The last piece of a robot arm: grippers bolt to it, and everything they feel passes through it into a force sensor.

Gripper side: ISO 9409-1-50-4-M6, with a 63 mm outside diameter, four M6 on a 50 circle, a 31.5 mm centring recess and a 6 mm pin hole on the same circle.

Sensor side, z = 0: a flat face 60 mm across, with a 20 mm centring recess 2.5 deep. Eight M4 screws come through the sensor on a 42 circle, the first at 22.5° from the pin hole.

A fixed housing with a 64 mm bore surrounds the flange up to z = 5.5. The gripper needs 7 mm of free rim beyond that. Payload is 12.5 kg; a knock may bring 100 Nm. Grippers are changed often. Output is 150 a year.

Both faces must be true to one axis, which makes this a turned part. I use 6061-T6 bar, and drill and tap on the mill.

Thickness follows from the housing: 5.5 mm inside it and 7.05 mm beyond give 12.55 mm. All round, a 0.5 mm gap keeps the flange off the housing. If they touched, part of the force would bypass the sensor.

A 20 mm pilot, 2 mm long, centres the flange in the sensor. The gripper's recess is 6 mm deep and leaves 6.5 mm of floor. The M6 threads are 9.5 mm long, over one and a half diameters, so changing grippers wears a long thread rather than a short one. They don't go right through, because they would open onto the sensor's face: a screw that reached more than 12.55 mm in would press on the sensor and could ruin it. Only the 5 mm core hole goes on through the last 3 mm. It gives the tap its run-out, and is too narrow for an M6 screw. Gripper screws may reach 9 mm into the flange at most. A longer one jams and leaves the gripper loose, so check the screws' length whenever a new gripper is fitted.

The M4 holes stay blind, with 7 mm of thread, to leave the gripper's face whole. Starting at 22.5°, they fall between the M6 holes and the pin. A 100 Nm knock loads the worst M4 with 4 × 100 / (8 × 0.042) = 1,190 N.

The part in build123d (millimetres):

```python
"""Tool flange."""

from collections import namedtuple
from math import cos, dist, radians, sin
from types import SimpleNamespace
from build123d import *

Z = Vector(0, 0, 1)
STANDING = (Align.CENTER, Align.CENTER, Align.MIN)
CUT = Mode.SUBTRACT
PITCH = {3: 0.5, 4: 0.7, 5: 0.8, 6: 1, 8: 1.25, 10: 1.5, 12: 1.75, 16: 1.5}
FLAT_HEAD = {3: (5.6, 2.8), 4: (7.5, 3.9)}
LEAD_IN = -0.5  # a corner's third number: a radius, or, if negative, a chamfer
SLIP = 0.01
WRIST_3 = 116.55
BAND_T = 2
BULKHEAD = 10
PLATE = 4
BOARD_T = 1.6
GUIDE_W = 4
BRAKE_ROOM = 7
LINING_T = 0.8
DRIVE_FLAT = 0.6
HEAD_T = 2
READ_GAP = 0.5
TRACK_T = 1.5


def module(**sizes):
    """A joint module, about its axis Z: the output looks down, the cap up, and the port along X at z = 0."""
    s = SimpleNamespace(**sizes)
    s.neck = s.r - BAND_T
    s.bore = s.neck - s.neck_wall
    s.spigot = s.band + 2
    s.screw_depth = s.band - FLAT_HEAD[s.radial[0]][0] / 2 - 0.5
    s.room = s.mouth - 1.5
    s.journal, s.ball_seat, s.ball_w = s.ball[0] / 2, s.ball[1] / 2 + SLIP, s.ball[2]
    s.guide = (s.sleeve, s.sleeve + 6, GUIDE_W)
    s.flat = s.journal - 1 - DRIVE_FLAT
    s.face = -s.seat + s.web + 1
    s.gear_z = s.face + s.race + s.cup
    s.cam = s.gear_z - s.spline + 1
    s.nose = s.cam - s.nose_clip[1] - 2.5
    s.floor = s.gear_z + BULKHEAD
    s.star = s.ledge - BRAKE_ROOM
    s.collar = s.star - LINING_T
    s.post = s.ball_w + 8
    s.board = s.ledge + PLATE + s.post
    s.tracks = s.board - HEAD_T - READ_GAP
    s.shaft_end = s.tracks - TRACK_T - 0.5
    s.cap_seat = s.board + BOARD_T + s.upper_post
    return s


SMALL = module(name="Small", r=45, seat=61, band=8, rim=29, top=52, inset=2.5, shoulder=6, blend=8, neck_wall=5, mouth=41.5, web=6, radial=(3, 10, 8),
               gear=20, gear_r=35, gear_circle=31, gear_screws=(3, 40, 16), gear_grip=5, race=16, cup=24, cup_r=25.5, spline=8, boss=(16, 3), tilt_nm=90,
               inner_r=25, hole_r=8, flange_circle=19.5, flange_screws=(4, 12, 10), cup_circle=12, cup_screws=(5, 10, 8), cup_pin_circle=13.5, cup_pin=(3, 8),
               stator_r=32, rotor_r=20.5, stack=17, hub_r=17, ledge=21, ball=(25, 32, 4), ball_name=6705, preload=60, sleeve=15, brake_r=24.5, lead_r=29, lead_d=1.4, motor_socket="Wrist motor",
               post_r=35.5, post_m=3, post_angles=(60, 180, 300), plate_screws=(120, 240), upper_post=5, cap_screw=5, clip=(26.6, 1.5), nose_clip=(22, 1.2), stretch=0.9,
               motor="0.55 Nm at 4.4 A, 6.5 A peak, 0.125 Nm/A, 3000 rpm", amperes=6.5, brake_newtons=120, grams=dict(stator=190, rotor=40, circular=120, flex=40, wave=70, outer=350, inner=200))
TOOL_L = WRIST_3 - SMALL.seat
TOOL_WALL = (25, 29)
SENSOR_H = 14
SENSOR_CIRCLES = (25.5, 21)
FLANGE_PILOT = (20, 2)
FLANGE_D, FLANGE_CIRCLE, FLANGE_RECESS = 63, 50, (31.5, 6)  # ISO 9409-1-50-4-M6
FLANGE_T = TOOL_L - TOOL_WALL[1] - SENSOR_H


def outline(points, plane=Plane.XY):
    """A closed sketch through (u, v) corners, each rounded or chamfered by its third number."""
    turn = sum(a[0] * b[1] - b[0] * a[1] for a, b in zip(points, [*points[1:], points[0]]))
    with BuildSketch(plane) as sketch:
        Polygon(*[p[:2] for p in (points if turn > 0 else points[::-1])], align=None)
        for size in {p[2] for p in points if len(p) > 2 and p[2]}:
            corners = [v for v in sketch.vertices() if any(p[2:] == (size,) and dist(p[:2], (v.X, v.Y)) < 1e-5 for p in points)]
            fillet(corners, size) if size > 0 else chamfer(corners, -size)
    return sketch.sketch


def spin(profile, mode=Mode.ADD, plane=Plane.XZ, axis=Axis.Z):
    """Revolves an (r, z) profile."""
    revolve(outline(profile, plane), axis, mode=mode)


def polar(r, angle, z=0):
    return Vector(r * cos(radians(angle)), r * sin(radians(angle)), z)


def circle_of(r, count, z=0, start=0):
    return [polar(r, start + k * 360 / count, z) for k in range(count)]


Bore = namedtuple("Bore", "at way d depth kind through sink")


def tapped(at, way, m, depth, through=False):
    return Bore(Vector(at), way, m, depth, "tap", through, None)


def reamed(at, way, d, depth, through=False):
    return Bore(Vector(at), way, d, depth, "ream", through, None)


def pilot(hole):
    """Diameter and depth of the drilled hole under a thread or a reamed hole."""
    if hole.kind == "tap":
        return round(hole.d - PITCH[hole.d] + 0.01, 1), hole.depth + 3.5 * PITCH[hole.d]
    return hole.d - 0.2, hole.depth + 1


def drill(holes):
    rounds = {}
    for h in holes:
        steps = [(h.d, h.depth), h.sink, pilot(h) if h.kind != "drill" and not h.through else None]
        for size in filter(None, steps):
            rounds.setdefault(size, []).append(Plane(h.at, z_dir=h.way))
    for (d, depth), planes in rounds.items():
        with Locations(*planes):
            if depth:
                Cylinder(d / 2, depth, align=STANDING, mode=CUT)
            else:
                with Locations((0, 0, -1)):
                    Cone(d / 2 + 1, 1, d / 2, align=STANDING, mode=CUT)


TOOL_FLANGE_PROFILE = [(0, -FLANGE_PILOT[1]), (FLANGE_PILOT[0] / 2 - SLIP, -FLANGE_PILOT[1], -0.3), (FLANGE_PILOT[0] / 2 - SLIP, 0), (FLANGE_D / 2, 0, LEAD_IN), (FLANGE_D / 2, FLANGE_T, -1),
                       (FLANGE_RECESS[0] / 2, FLANGE_T, LEAD_IN), (FLANGE_RECESS[0] / 2, FLANGE_T - FLANGE_RECESS[1]), (0, FLANGE_T - FLANGE_RECESS[1])]


def tool_flange_holes():
    """The M6 threads end 3 mm short of the sensor, so that no gripper screw reaches it; only their core holes go through."""
    return [*[tapped(p, -Z, 6, 9.5) for p in circle_of(FLANGE_CIRCLE / 2, 4, FLANGE_T, 45)], reamed((FLANGE_CIRCLE / 2, 0, FLANGE_T), -Z, 6, 6.5),
            *[tapped(p, Z, 4, 7) for p in circle_of(SENSOR_CIRCLES[1], 8, start=22.5)]]


profile = TOOL_FLANGE_PROFILE
holes = tool_flange_holes()

with BuildPart() as piece:
    spin(profile)
    drill(holes)

result = piece.part
```
